- Job: add at least 35 g of lift in fresh water, high on the rear half of a small ROV, down to 100 m.
- Datum: hull axis; x aft, z up.
- Inside neighbour: a smooth metal tube of 55 mm radius, to x = 209. Two flush screws, with heads 6.7 mm wide, sit in its upper half at x = 204.5, 40° above the horizontal on each side. They must stay uncovered, so that the tube can be opened.
- Outside neighbour: a shell that slides on from aft. Its inside radius is 61.8 at x 140, 61.4 at x 165 and 60.6 at x 190.
- Ahead: a band's lips end at x = 143.
- Lumps inside the shell pass along both flanks, up to z = 13.
- Load: water pressure of 1 MPa; otherwise only its own lift.
- Flooded with sea or fresh water.
- 200 a year.

The gap is only about 6 mm deep, so lift has to come from area. The pad wraps the top of the tube from x = 144 to 200 and stops at z = 14.5, 1.5 mm above the passing lumps. That gives roughly 862 mm² x 55 mm = 47 cm³.

Rigid closed-cell PVC foam of 130 kg/m³ keeps its volume at 1 MPa. It leaves 47 x 0.87 = 41 g of lift, against the 35 asked.

The foam is pressed in a mould to its curved shape, since a sleeve this thin would be slow to carve and easy to break. The ends lean inward toward the outside, so that it leaves the mould.

Its bore has 0.05 mm for a film of glue on the tube. Outside, 0.5 mm of play lets the shell slide over it.

CAD program (build123d, mm):

```python
"""Rear buoyancy pad."""

import math
from collections import namedtuple
from build123d import *

HULL_R = 65
WALL = 3.2
BAND_TO = 140
TAIL_END = 328
TAIL_ROWS = [(BAND_TO, HULL_R, 0), (165, 64.6, 0), (190, 63.8, 0), (215, 62.1, 0), (240, 58.8, 0.5), (265, 53, 1.5), (290, 44.5, 3),
             (315, 32.5, 4), (335, 20.5, 4.5), (350, 10.5, 5), (358, 3.5, 5)]  # x, radius, rise of the middle
TAIL_FILLET = WALL / 2
TUBE_R = 55
FOAM_PLAY, BOND = 0.5, 0.05  # to the shells; the glue's line
FOAM_FLUTE_Z = (-21, 14.5)
Float = namedtuple("Float", "front back edge")  # a half sleeve between tube and shell: x of its ends, and how far its edges lie from the axis
REAR_FLOAT = Float(144, 200, FOAM_FLUTE_Z[1])
LENGTHWISE = Plane((0, 0, 0), x_dir=(0, 0, 1), z_dir=(0, 1, 0))  # sketches of z and radius


def half_section(corners, curve=(), plane=LENGTHWISE):
    """A profile to revolve: a smooth curve, closed by straight lines through the corners."""
    with BuildSketch(plane) as profile:
        with BuildLine():
            if curve:
                Spline(*curve)
                Polyline(curve[-1], *corners, curve[0])
            else:
                Polyline(*corners, close=True)
        make_face()
    return profile.sketch


def tail_rows(inset):
    """The tail's rows, or those that lie square in from its skin."""
    slopes = [0] + [(a[1] - b[1]) / (b[0] - a[0]) for a, b in zip(TAIL_ROWS, TAIL_ROWS[2:])] + [0]
    return [(x, max(r - inset * math.hypot(1, slope), 0.3), rise) for (x, r, rise), slope in zip(TAIL_ROWS, slopes)]


def tail_body(inset=0, keep=Keep.BOTTOM):
    """The round hull from the band to the fins; with an inset, the room inside it, rounded into its floor."""
    with BuildPart() as body:
        for x, radius, rise in tail_rows(inset):
            with BuildSketch(Plane((x, 0, rise), x_dir=(0, 0, -1), z_dir=(1, 0, 0))):
                Circle(radius)
        loft()
        split(bisect_by=Plane.YZ.offset(TAIL_END - inset), keep=keep)
        if inset:
            fillet(body.faces().sort_by(Axis.X)[-1].edges(), TAIL_FILLET + WALL - inset)
    return body.part


body = tail_body
f = REAR_FLOAT

inner, outer = TUBE_R + BOND, HULL_R
with BuildPart() as foam:
    revolve(half_section([(f.front, inner), (f.back, inner), (f.back - 2, outer), (f.front + 2, outer)], plane=Plane.XY).rotate(Axis.X, -90), Axis.X)
    split(bisect_by=Plane.XY.offset(f.edge))
    add(body(WALL + FOAM_PLAY), mode=Mode.INTERSECT)

result = foam.part
```
